- A hand screw presses a feed roll down through disc springs. This nut turns the screw's thrust into spring force. Four a machine, 160 a year.
- Heights in mm above the bearing block on which the springs stand.
- Springs: 50 outside, 25.4 inside, 28.4 high when free, 26 at full load, 24 when flat; 7.4 kN/mm, so 2.4 × 7.4 = 17.8 kN.
- Screw: M30 × 2. At full load its thread begins at 34, and its head's underside is at 57.5. To release the roll it must screw 7.5 further into the nut.
- The nut sits in an upright slot, 60 wide, through a 50 thick wall. The slot begins at 10. The nut must slide in it and not turn under 70 N m.
- The setter wants to see how far the springs are pressed, and must not be able to flatten them.
- Oily, with scale about.

One turned piece does three jobs: thread, spring cup and load gauge.

The cup is 50.6 wide, 0.3 mm clear of the springs on each side, and 25.2 deep. At full load the nut's rim therefore stands 0.8 mm above the block, where the setter can see it. If he goes on, the gap closes at 3.2 × 7.4 = 24 kN, while the springs still have 1.2 mm to go before they are flat.

Two flats 59.6 apart guide it in the slot. On the 74 mm round they are 44 mm wide, so 70 N m press their edges with only 70/0.044 = 1.6 kN.

The top is at 50, which leaves the 7.5 mm the screw needs for release. At full load 16 mm of thread are engaged; taking half of that as metal, the shear is 17,800/(π × 28.7 × 8) = 25 N/mm². C45 needs no hardening for that. It is blackened against rust.

CAD program (build123d, mm):

```python
"""Pinch nut. It rides on the disc springs, and its flats slide in the wall's slot."""

from build123d import *

def both(size, about=0):
    return (about - size, about + size)


WIRE_HEIGHT = 1350
SLOT_W = 60
SPRING_H = 26
PINCH_NUT_Z = (0.8, 50)
PINCH_THREAD = 30
PINCH_NUT_D = 74


def middle(span):
    return (span[0] + span[1]) / 2


def slab(xs, ys, zs, mode=Mode.ADD, radius=0, bevel=0):
    """A rectangle between two x and two y, with round or bevelled corners, extruded between two z."""
    with BuildSketch(Plane.XY.offset(min(zs))) as outline:
        with Locations((middle(xs), middle(ys))):
            Rectangle(abs(xs[1] - xs[0]), abs(ys[1] - ys[0]))
        if radius:
            fillet(outline.vertices(), radius)
        if bevel:
            chamfer(outline.vertices(), bevel)
    extrude(outline.sketch, abs(zs[1] - zs[0]), dir=(0, 0, 1), mode=mode)


def turned(profile, mode=Mode.ADD, roots=()):
    """A profile of (diameter, z) or (diameter, z, chamfer), revolved about z; roots are its corners that have a radius."""
    with BuildSketch(Plane.XZ) as section:
        Polygon(*[(p[0] / 2, p[1]) for p in profile], align=None)
        for d, z, size in (p for p in profile if len(p) > 2):
            chamfer(section.vertices().sort_by_distance((d / 2, z, 0))[0], size)
        for d, z, radius in roots:
            fillet(section.vertices().sort_by_distance((d / 2, z, 0))[0], radius)
    revolve(section.sketch, Axis.Z, mode=mode)


def lathed(start, *steps, bore=0, edge=1, root=0, fillets=()):
    """A turned piece from z = start up through steps of (diameter, z at its end), round a bore that may have steps too.
    Each outside corner has the chamfer that fits on it, and each relief the radius root; fillets are (diameter, z, radius)."""
    def wall(rows):
        return [(d, z) for (d, end), begin in zip(rows, [start, *[row[1] for row in rows]]) for z in (begin, end)]

    ring = wall(steps) + wall(bore if isinstance(bore, list) else [(bore, steps[-1][1])])[::-1]
    spots, profile = [Vector(d / 2, z) for d, z in ring], []
    for corner, a, b, c in zip(ring, spots[-1:] + spots, spots, spots[1:] + spots[:1]):
        sizes = [size for size in (edge, 1, 0.5) if size <= min(edge, 0.7 * ((b - a).length - root), 0.7 * ((c - b).length - root))]
        profile.append((*corner, *sizes[:1]) if corner[0] and (b - a).cross(c - b).Z > 0 else corner)
    reliefs = [(d, z, root) for before, (d, end), after in zip(steps, steps[1:], steps[2:]) if root and d < min(before[0], after[0]) for z in (before[1], end)]
    turned(profile, roots=[*reliefs, *fillets])


def facing_front(y):
    return Location(Plane.XZ.offset(-y))


def wall(x=0, y=0, z=0, turn=0):
    return facing_front(0) * Pos(x, WIRE_HEIGHT + y, z) * Rot(0, 0, turn)


with BuildPart() as nut:
    lathed(PINCH_NUT_Z[0], (PINCH_NUT_D, PINCH_NUT_Z[1]), bore=[(50.6, SPRING_H), (PINCH_THREAD, PINCH_NUT_Z[1])], edge=0.5)
    slab(both(SLOT_W / 2 - 0.2), both(SLOT_W), PINCH_NUT_Z, Mode.INTERSECT)

result = nut.part
```
